- Carries a drill chuck on a tool post of a small CNC lathe. Each machine has three: 600 a year.
- Post: 31.75 mm deep, with a 9.525 mm bore right through, its axis 5.9 mm from one side. Two 10-32 screws press on the shank from above, 5.9 and 25.9 mm behind the face where the chuck stands. The bore's edge is broken by 0.3 mm.
- Chuck: 3/8-24 internal thread, 12 mm deep, with a flat back face 22 mm across. Its key sleeve, 30.5 mm across, must turn free of the post.
- Drilling pushes the chuck toward the post with 150 N. The work can twist the drill with 0.45 N m.
- The chuck must return to the same depth after removal.

Depth has to repeat, so a collar sets it, not the clamp screws. The collar is 14 mm across and 2.5 mm thick. It overhangs the post's side by 1.1 mm, which leaves about 68 mm² of support, so 150 N gives 2 MPa. The collar also holds the chuck 2.5 mm off the post.

The shank is 9.495 mm, 0.03 under the bore, to slide in by hand. At 28.5 mm it reaches under both clamp screws and stays inside the post.

On the other side an 8 mm relief, 2 mm long, lets the thread run out, so the chuck screws right up to the collar. The end stands 11 mm beyond the collar, 1 mm short of the chuck's thread depth.

Everything is round, so it is turned from free-cutting steel. The shank comes first and is then held in a collet for the thread, which keeps the two in line.

CAD program (CadQuery, mm):

```python
"""Chuck arbor."""

import cadquery as cq

INCH = 25.4
THREAD = {"2-56": (2.18, 0.454, 1.75), "5-40": (3.18, 0.635, 2.55), "6-32": (3.51, 0.794, 2.7), "8-32": (4.17, 0.794, 3.4),
          "10-32": (4.83, 0.794, 4.05), "1/4-20": (6.35, 1.27, 5.1), "3/8-24": (9.53, 1.058, 8.5), "3/4-16": (19.05, 1.588, 17.5)}
TOOL_D = 3 / 8 * INCH
ARBOR_D, ARBOR_L, ARBOR_COLLAR, ARBOR_COLLAR_L, ARBOR_THREAD = TOOL_D - 0.03, 28.5, 14, 2.5, 11


def half_section(points):
    """The section of a turned piece, from (diameter, z) points."""
    return cq.Workplane("XZ").polyline([(d / 2, z) for d, z in points]).close()


ARBOR_END = ARBOR_COLLAR_L + ARBOR_THREAD
ARBOR = [(0, -ARBOR_L), (ARBOR_D - 1, -ARBOR_L), (ARBOR_D, 0.5 - ARBOR_L), (ARBOR_D, 0), (ARBOR_COLLAR, 0), (ARBOR_COLLAR, ARBOR_COLLAR_L), (8, ARBOR_COLLAR_L), (8, ARBOR_COLLAR_L + 2),
         (THREAD["3/8-24"][0], ARBOR_COLLAR_L + 2), (THREAD["3/8-24"][0], ARBOR_END - 0.7), (8.1, ARBOR_END), (0, ARBOR_END)]

result = half_section(ARBOR).revolve(360, (0, 0, 0), (0, 1, 0))
```
